Needed: a closure for the open ends of an exercise bike's rear floor tube, 6,000 a year.

- The steel tube is 101.6 mm outside and 95.6 mm inside, sawn square.
- It must cover the sawn edge, which bare feet and vacuum cleaners will meet.
- A levelling foot is fixed through the underside of the tube, 24 mm from the end. Its threaded insert is 13 mm across, so nothing may reach more than 17 mm into the tube.
- It goes in by hand or with a mallet, without tools or adhesive, and must not work loose when the bike is dragged or kicked.
- Tube bore and roundness vary as in ordinary welded tube.
- Indoors, with sweat and floor cleaner.

A soft push-in plug suits a bore that varies, so I choose injection-moulded TPE. The head matches the tube's 101.6 mm and covers the sawn edge. It stands 3 mm straight and then domes another 5 mm. As drawn, side and dome still meet at a sharp corner of about 103°, which can catch a foot; it must be rounded to 1.5 mm before the mould is cut.

The skirt goes 12 mm in, 5 mm short of the foot's insert. It is about 0.8 mm a side larger than the bore, and two ring barbs add 0.3 mm, so it grips by being squeezed. Its last 3 mm taper to just under bore size, which lets the plug start by hand.

The inside is hollow. The skirt is about 2.5 mm thick, and the dome grows from 2.5 mm in the middle to 3.4 mm where it meets the skirt. The thin skirt yields as it enters, but the thicker edge of the dome cools last and may show a faint sink mark. The mould parts and is gated at the shoulder.

CAD program (CadQuery, mm):

```python
"""Rear cap."""

import cadquery as cq

PLUG_TIGHT, BARB = 0.3, 0.3  # a side; the first is added to 1% of the bore's radius
REAR_D = 101.6
STAB_WALL = 3
WALL = 2.5
d = REAR_D
height = 3
bore = REAR_D - 2 * STAB_WALL
depth = 12
dome = 5

r, seat, inner = d / 2, bore / 2 * 1.01 + PLUG_TIGHT, bore / 2 - 1.8
barbs = [p for z in (-1.5, -4.5) for p in ((seat, z), (seat + BARB, z - 0.3), (seat, z - 2))]

# dome radii, from the half chord and the rise
rim, inner_rim = r - height / 30, inner - depth / 60
outer_radius = (rim**2 + dome**2) / (2 * dome)
inner_radius = (inner_rim**2 + dome**2) / (2 * dome)

profile = (
    cq.Workplane("XZ")
    .moveTo(0, height + dome)
    .radiusArc((rim, height), outer_radius)
)
for x, z in [
    (r, 0),
    (seat, 0),
    *barbs,
    (seat - depth / 100, 3 - depth),
    (bore / 2 - 0.2, -depth),
    (inner, -depth),
    (inner_rim, height - WALL),
]:
    profile = profile.lineTo(x, z)

plug = (
    profile
    .radiusArc((0, height + dome - WALL), -inner_radius)
    .close()
    .revolve(360, (0, 0, 0), (0, 1, 0))
)

result = plug
```
